Lamps on one board light a toy robot's eyes and mouth in three groups: both upper half rings, both lower half rings, and the smile. This part keeps the groups apart and holds the five lenses in. With the middle of the visor's back as datum (x sideways, y up), the lens flanges end 1.2 mm behind it and the board starts 7.2 mm behind. The eyes are centred at (±17.5, 3), 23 mm across, with rings 3.4 mm wide and 1.6 mm between the halves. The mouth is 3.6 mm wide on a 9.5 mm radius round (0, −4.5), ±46° about straight down. Three visor posts of about 5.5 mm pass through at (±16, −14) and (0, 14.5). The face's ledge, also 1.2 mm behind the datum, is open inside 61.2 × 38.2 mm, with its lower corners cut off at 45° by 11.2 mm. Two screw bosses of the head, up to 5.8 mm thick, stand beside this part at (±25, −20.5). 60,000 are needed a year.

The space between lenses and board is 6 mm deep, so the part is a 6 mm tray, moulded in black ABS to stop the light. At 64 × 41 mm it overlaps the face's ledge by 1.4 mm. Its lower corners are cut off at 45° by 12 mm, to follow the ledge and to pass the head's bosses with 0.6 mm to spare. The visor's screws can then clamp board, tray and face together.

The front skin is 1.4 mm thick. Its openings are 0.1 mm smaller all round than the lenses, so it backs their flanges. Fences 1.2 mm thick run back to the board. One crosses both eyes at mid height, in the 1.8 mm between the openings, and parts upper from lower halves. Three more box in the mouth. A short one stands between the eyes; it stops below the top, which costs nothing because both upper halves light together.

Holes of 5.8 mm clear the visor's posts. Walls and fences are drafted toward the board, so the mould opens straight.

The model, in CadQuery:

```python
"""Light baffle. Holds the lenses in and keeps the light of the three groups apart.

Drawn in the robot's coordinates: x sideways, z up, the face toward -y. The middle of the visor's back lies at (0, -25.2, 346.5).
"""

import math
import cadquery as cq

WALL = 2.0
DRAFT = 1.0
PIN_DRAFT = 0.6  # of bores and ribs
BOSS_D = 5.4
FACE_W = 26
FACE_OUTLINE = [(20, 326, 2), (32, 338, 2), (32, 367, 8)]  # half of the baffle and of the face board
EYE, EYE_D, EYE_RING, EYE_GAP = (17.5, 349.5), 23, 3.4, 1.6
MOUTH_Z, MOUTH_R, MOUTH_WIDE, MOUTH_ARC = 342, 9.5, 3.6, 46  # centre of its arc, radius, width, half angle
FACE_SCREWS, FACE_BOARD_W = [(16, 332.5), (-16, 332.5), (0, 361)], 18


def tan(degrees):
    return math.tan(math.radians(degrees))


def outline(inset=0.0):
    """The outline of the baffle with its round corners, moved in by inset."""
    (u0, v0, r), (u1, v1, _), (u2, v2, top_r) = FACE_OUTLINE
    shift = inset * tan(22.5)  # along the edges that meet the 45 degree corners
    half = [(u0 - shift, v0 + inset), (u1 - inset, v1 + shift), (u2 - inset, v2 - inset)]
    points = [*half, *((-u, v) for u, v in half[::-1]), half[0]]
    return (
        cq.Sketch()
        .polygon(points)
        .vertices("not >Y")
        .fillet(r - inset)
        .reset()
        .vertices(">Y")
        .fillet(top_r - inset)
        .reset()
    )


def drafted(w0, w1, inset0, inset1):
    """The outline at two heights toward the face, joined by straight faces."""
    return (
        cq.Workplane("XZ", origin=(0, -w0, 0))
        .placeSketch(outline(inset0), outline(inset1).moved(cq.Location((0, 0, w1 - w0))))
        .loft(ruled=True)
    )


def mouth_point(r, degrees):
    """A point about the centre of the mouth's arc, at an angle from straight down."""
    a = math.radians(degrees)
    return r * math.sin(a), MOUTH_Z - r * math.cos(a)


front = FACE_W - WALL
floor = front - 1.4
face = cq.Plane.named("XZ", origin=(0, -front, 0))
fences = [  # x, z, width, height
    (0, EYE[1], 62, 1.2),
    (0, 347.5, 1.2, 18),
    (0, 338.6, 22, 1.2),
    (10.6, 333, 1.2, 12.4),
    (-10.6, 333, 1.2, 12.4),
]

# an open tray with drafted walls
baffle = drafted(front, FACE_BOARD_W, 0, tan(DRAFT) * (front - FACE_BOARD_W))
pocket_end = FACE_BOARD_W - 1
baffle = baffle.cut(drafted(floor, pocket_end, 1.4, 1.4 - tan(DRAFT) * (floor - pocket_end)))

for x, z, wide, high in fences:
    fence = (
        cq.Workplane("XZ", origin=(x, 1 - front, z))
        .rect(wide, high)
        .extrude(FACE_BOARD_W - (front - 1), taper=PIN_DRAFT)
    )
    baffle = baffle.union(fence)

# the five lit shapes, 0.1 smaller all round
eyes = (
    cq.Workplane(face)
    .pushPoints([EYE, (-EYE[0], EYE[1])])
    .circle(EYE_D / 2 - 0.1)
    .circle(EYE_D / 2 - EYE_RING + 0.1)
    .extrude(-1.45)
)
gap = (
    cq.Workplane(face)
    .center(0, EYE[1])
    .rect(70, EYE_GAP + 2 * 0.1)
    .extrude(WALL, both=True)
)
baffle = baffle.cut(eyes.cut(gap))

mouth_out = MOUTH_R + MOUTH_WIDE / 2 - 0.1
mouth_in = MOUTH_R - MOUTH_WIDE / 2 + 0.1
mouth = (
    cq.Workplane(face)
    .moveTo(*mouth_point(mouth_out, -MOUTH_ARC))
    .threePointArc(mouth_point(mouth_out, 0), mouth_point(mouth_out, MOUTH_ARC))
    .tangentArcPoint(mouth_point(mouth_in, MOUTH_ARC), relative=False)
    .threePointArc(mouth_point(mouth_in, 0), mouth_point(mouth_in, -MOUTH_ARC))
    .tangentArcPoint(mouth_point(mouth_out, -MOUTH_ARC), relative=False)
    .close()
    .extrude(-1.45)
)
baffle = baffle.cut(mouth)

screws = cq.Workplane(face).pushPoints(FACE_SCREWS).circle((BOSS_D + 0.4) / 2).extrude(-1.45)
baffle = baffle.cut(screws)

result = baffle
```
